Design the propeller that draws water through a pool cleaner's filter and throws it upward out of the machine. It sits on an upright shaft inside a fixed tube.

Heights are from the shaft's upper end:
- shaft 7.95 mm, with two flats 6 mm apart over its last 10 mm and an M4 thread in its end;
- a loose ring round the shaft tops out 7.7 mm below;
- water enters through openings in the tube's wall, up to 10 mm above;
- the tube's bore is 57.5 mm at 21 mm, and 57.0 mm at 41 mm;
- a fixed grille begins at 75 mm.

Flow wanted: 6.5 m³/h at about 1,750 rpm, for no more than 0.045 N m; the motor can reach 2,700 rpm. It turns clockwise, seen from above. Sand and leaf scraps that pass the filter must not jam it. It stays in chlorinated water, and is taken off from above to reach the seals. 30,000 a year.

The blades must work above the inlets, so they sit 21 to 41 mm above the shaft's end on a long 16 mm hub. They are 54 mm across, which leaves at least 1.5 mm to the tube for grit.

The ring between hub and tip is 2,090 mm², so 6.5 m³/h moves at 0.86 m/s. A 48 mm pitch at 1,750 rpm would advance 1.4 m/s, which allows for slip. The torque is an estimate of 0.04 N m, to be tested.

There are two blades, each spanning 152° in plan. They don't overlap, so a two-plate mould can part along them without slides. Glass-filled PP takes up no water and stays stiff at about 2 mm of blade, thinned to 0.9 mm at the trailing edge. The leading edges are raked. Left whole they would run out to nothing, which glass-filled PP won't fill cleanly and grit will chip, so they are cut back by at least 7° all along. That leaves them 0.9 mm thick at the hub and the full 2 mm at the tips.

The hub grips both flats over 7.7 mm. An M4 screw holds its 2 mm floor to the shaft, reached down a 9.2 mm well from above.

CAD program (CadQuery, mm):

```python
"""Propeller. z points up, and the shaft's upper end lies at z = 162."""

import math
import cadquery as cq

DRAFT = 0.7
FIT_DRAFT = 0.55
PUMP_FACE_Z = 94
MOTOR_FLAT = 3
SHAFT_D = 8
SHAFT_END = 68
END_WALL = 2
LAND_D = SHAFT_D - 0.05
END_THREAD = 4
PROPELLER_R, PROPELLER_HUB_D, PROPELLER_Z, BLADE_Z, BLADE_SWEEP, BLADE_WIDTH = 27, 16, (154.3, 205), (183, 203), 150, 16
BLADE_SPAN = BLADE_SWEEP + BLADE_WIDTH - 7  # leaves the trailing edge 0.9 thick
LEADING_EDGE = [(14, 7), (23, 26), (28, 50)]  # radius, angle: an arc that leaves the leading edge at least 0.9 thick


def post(diameter, z0, z1, draft):
    """An upright pin of that diameter at z0, which narrows toward z1 by its draft."""
    height = abs(z1 - z0)
    end_radius = diameter / 2 - height * math.tan(math.radians(draft))
    way = cq.Vector(0, 0, math.copysign(1, z1 - z0))
    return cq.Workplane(obj=cq.Solid.makeCone(diameter / 2, end_radius, height, cq.Vector(0, 0, z0), way))


def spin(shape, angle):
    return shape.rotate((0, 0, 0), (0, 0, 1), angle)


def turned(corners, angle=360.0, middle=0.0):
    """A profile (radius, z) revolved about the z axis, through an angle centred on middle."""
    solid = cq.Workplane("XZ").polyline(corners).close().revolve(angle, (0, 0, 0), (0, 1, 0))
    return spin(solid, middle - angle / 2)


def polar(radius, angle):
    return (radius * math.cos(math.radians(angle)), radius * math.sin(math.radians(angle)))


def flatted_bore(diameter, mouth, floor):
    """The seat on a shaft's end, with a flat on each side of x."""
    flat = MOTOR_FLAT + 0.02
    mouth_flat = flat + abs(mouth - floor) * math.tan(math.radians(FIT_DRAFT))
    between_flats = (
        cq.Workplane("XZ")
        .polyline([(-mouth_flat, mouth), (mouth_flat, mouth), (flat, floor), (-flat, floor)])
        .close()
        .extrude(diameter, both=True)
    )
    return post(diameter + 0.04, floor, mouth, -FIT_DRAFT).intersect(between_flats)


def propeller_blade(width, radius):
    """A helical sector, width degrees wide."""
    return (
        cq.Workplane("XY", origin=(0, 0, BLADE_Z[0]))
        .moveTo(*polar(5, 0))
        .lineTo(*polar(radius, 0))
        .threePointArc(polar(radius, width / 2), polar(radius, width))
        .lineTo(*polar(5, width))
        .threePointArc(polar(5, width / 2), polar(5, 0))
        .close()
        .twistExtrude(BLADE_Z[1] - BLADE_Z[0], BLADE_SWEEP)
    )


def blade_outline():
    """The disc that the blades sweep; its cone thins their leading edges from below."""
    return turned(
        [(0, BLADE_Z[0] - 1), (10, BLADE_Z[0] - 1), (PROPELLER_R, BLADE_Z[0] + 3), (PROPELLER_R, BLADE_Z[1] + 1), (0, BLADE_Z[1] + 1)],
        middle=-20,
    )


def blade_plan():
    """All that lies between a blade's raked leading edge and its trailing edge, seen from above."""
    lead = [polar(r, angle) for r, angle in LEADING_EDGE]
    far = [polar(2 * PROPELLER_R, angle) for angle in (BLADE_SPAN / 2, BLADE_SPAN)]
    return (
        cq.Workplane("XY", origin=(0, 0, PROPELLER_Z[0]))
        .moveTo(*lead[0])
        .threePointArc(lead[1], lead[2])
        .lineTo(*far[0])
        .lineTo(*far[1])
        .lineTo(0, 0)
        .close()
        .extrude(PROPELLER_Z[1] - PROPELLER_Z[0])
    )


def under_blade(radius):
    """All that lies below one blade."""
    span = BLADE_SWEEP + BLADE_WIDTH
    ring = turned(
        [(5.5, BLADE_Z[0]), (radius, BLADE_Z[0]), (radius + 0.36, BLADE_Z[1]), (5.5, BLADE_Z[1])],
        angle=span + 2,
        middle=span / 2,
    )
    return spin(propeller_blade(span + 10, radius + 1), BLADE_WIDTH / 2).intersect(ring)


end = PUMP_FACE_Z + SHAFT_END
lower_hub, upper_hub = [post(PROPELLER_HUB_D, BLADE_Z[0], z, DRAFT + 0.2) for z in PROPELLER_Z]
hub_side = under_blade(PROPELLER_HUB_D / 2 + 0.01)
blade = propeller_blade(BLADE_WIDTH, PROPELLER_R + 1).intersect(blade_outline()).intersect(blade_plan())

propeller = (
    lower_hub.union(upper_hub)
    .union(hub_side)  # the hub's draft is reversed under the blades
    .union(spin(hub_side, 180))
    .union(blade)
    .union(spin(blade, 180))
    .cut(flatted_bore(LAND_D, PROPELLER_Z[0], end))
    .cut(cq.Workplane("XY", origin=(0, 0, end - 1)).circle((END_THREAD + 0.5) / 2).extrude(4))
    .cut(post(9.2, end + END_WALL, PROPELLER_Z[1], -FIT_DRAFT))
)

result = propeller
```
